The robot's circuit boards hang under a flat aluminium pan and need a cover from below. We want to read the status lights without opening it, and to take it off without unplugging anything.

Datum is the middle of the pan's underside, x forward, z up. The pan reaches to x = 104 and y = ±238. At the rear a wall goes down from it, 352 wide and 70 deep, with its front face at x = −102. It carries all the sockets, and a foam strip on it stands 3 mm proud. Boards, plugs and wires fill the space forward to x = 70, out to y = ±153 and down to z = −45. M4 nuts in the pan are at x = −76 and 64, y = ±181.

For the joint with the pan we stock foam strip, 3 wide and 2 thick, which should end up at 1.4. Showers, dust, stones, and swings of 40 °C. Twenty a year.

Clear and tough points to polycarbonate, and at 20 a year a bowl formed from sheet over a simple mould is the way to make it.

The bowl is 336 mm wide and 66 deep, with a 2 mm wall. Its sides lean 5° to leave the mould, and its corners are well rounded, 20 mm upright and 10 at the floor, so that the sheet thins less there. The closed bowl has about 1.8 times the area of its mouth (134,000 against 73,600 mm²), so 2 mm sheet would end at about 1.1. It must start as 4 mm sheet, which leaves about 2.2 on average. The mould shapes the inside, so all scatter in the wall lies outward. But the floor touches the mould first and would stay near 4 mm, while the sides thin to below 2. So the hot sheet must be blown up into a bubble before the mould goes in, which evens out the wall. The flange can come out at anything up to 4 mm, thicker than drawn, and its screws must be long enough for that. It is formed as a closed bowl 220 long. Then the rear end is cut off at x = −100, and the cut edge presses 1 mm into the wall's foam.

Round the mouth runs a flange that seats on the pan. A step 1.4 mm deep beside the bowl holds the 2 mm foam, so the screws always squeeze it by the same amount.

The screw holes are 5 mm for M4. Over the 362 mm between them PC grows about 0.9 mm in 40 °C, and that play takes it up. A 3 mm hole in the floor drains condensation.

The part in build123d (millimetres):

```python
"""Electronics tub."""

from collections import namedtuple
from functools import cache
from build123d import *

UNDER = 761  # underside of the frame
CLEAR = {2: 2.4, 2.2: 2.6, 2.9: 3.4, 3: 3.4, 4: 4.5, 4.2: 4.8, 5: 5.5, 6: 6.6, 8: 9}  # clearance holes
FOAM_FITTED = 1.4
DECK_POSTS = [(470, -30), (510, -150), (552, 45)]  # they stand on the board pan
PAN_T = 2
PAN_R = 2
Pan = namedtuple("Pan", "x z width tabs way bolt holes windows bulkhead", defaults=(False,))  # way: tabs down (-1) or up (1)
TUB_X, TUB_L, TUB_W, TUB_H, TUB_FLANGE, TUB_WALL, TUB_DRAFT, TUB_R = 496, 220, 336, 66, 20, 2, 5, 20
TUB_MIDDLE, TUB_DRAIN, TUB_REBATE = -14, 3, 5  # of the bowl as it is formed, before its rear end is cut off; the rebate takes the foam
TUB_SCREWS = [(x, s * 181) for x in (-76, 64) for s in (-1, 1)]
BULKHEAD_X = -104
TUB_OPEN = BULKHEAD_X + PAN_T + PAN_R
BOARD_INSET = 4.5
STANDOFF_D = 4.2
CLINCH_D = 5.4
CONTROLLER, DRIVER, DRIVER_Y, BOARDS_X = (130, 100), (110, 70), 108, 5


def board_holes(size, y=0):
    return [(sx * (size[0] / 2 - BOARD_INSET), y + sy * (size[1] / 2 - BOARD_INSET)) for sx in (-1, 1) for sy in (-1, 1)]


BOARD_SCREWS = board_holes(CONTROLLER) + board_holes(DRIVER, -DRIVER_Y) + board_holes(DRIVER, DRIVER_Y)
BOARD_PAN = Pan(TUB_X, UNDER + 1, -2 * BULKHEAD_X, (-70, 70), 1, 4.2,
                [(x, y, CLINCH_D) for x, y in TUB_SCREWS] + [(BOARDS_X + x, y, STANDOFF_D) for x, y in BOARD_SCREWS] + [(x - TUB_X, y, CLEAR[4]) for x, y in DECK_POSTS], [], True)
CUT = Mode.SUBTRACT


def block(x0, x1, y0, y1, z0, z1, mode=Mode.ADD):
    with Locations(((x0 + x1) / 2, (y0 + y1) / 2, (z0 + z1) / 2)):
        Box(abs(x1 - x0), abs(y1 - y0), abs(z1 - z0), mode=mode)


def pegs(d, z0, z1, spots=((0, 0),), mode=Mode.ADD):
    with Locations(*[(x, y, (z0 + z1) / 2) for x, y in spots]):
        Cylinder(d / 2, abs(z1 - z0), mode=mode)


def holes(d, z0, z1, spots=((0, 0),)):
    pegs(d, z0, z1, spots, CUT)


def rounded(length, width, r, z=0, at=(0, 0)):
    with BuildSketch(Plane.XY.offset(z)) as sketch:
        with Locations(at):
            RectangleRounded(length, width, r)
    return sketch.sketch


def tub_outline(inset, z=0):
    return rounded(TUB_L - 2 * inset, TUB_W - 2 * inset, TUB_R - inset, z, (TUB_MIDDLE, 0))


@cache
def tub_body(inset=0):
    """The tub's bowl, hanging from z = 0; with an inset the room in it."""
    with BuildPart() as rebate:
        extrude(tub_outline(inset - TUB_REBATE - TUB_WALL), amount=inset - FOAM_FITTED - TUB_WALL)
        if not inset:
            fillet(rebate.faces().sort_by(Axis.Z)[0].edges(), TUB_WALL)
    with BuildPart() as bowl:
        extrude(tub_outline(inset), amount=inset - TUB_H, taper=TUB_DRAFT)
        fillet(bowl.faces().sort_by(Axis.Z)[0].edges(), 10 - inset)
        add(rebate.part)
    return bowl.part


def open_tub():
    split(bisect_by=Plane.YZ.offset(TUB_OPEN))


@cache
def make_electronics_tub():
    bowl, room = tub_body(), tub_body(TUB_WALL)
    with BuildPart() as tub:
        add(bowl)
        block(TUB_OPEN, BOARD_PAN.width / 2, -TUB_W / 2 - TUB_FLANGE, TUB_W / 2 + TUB_FLANGE, -TUB_WALL, 0)
        add(room, mode=CUT)
        open_tub()
        holes(CLEAR[4] + 0.5, -TUB_WALL, 0, TUB_SCREWS)
        holes(TUB_DRAIN, -TUB_H, TUB_WALL - TUB_H)
    return tub.part


result = make_electronics_tub()
```
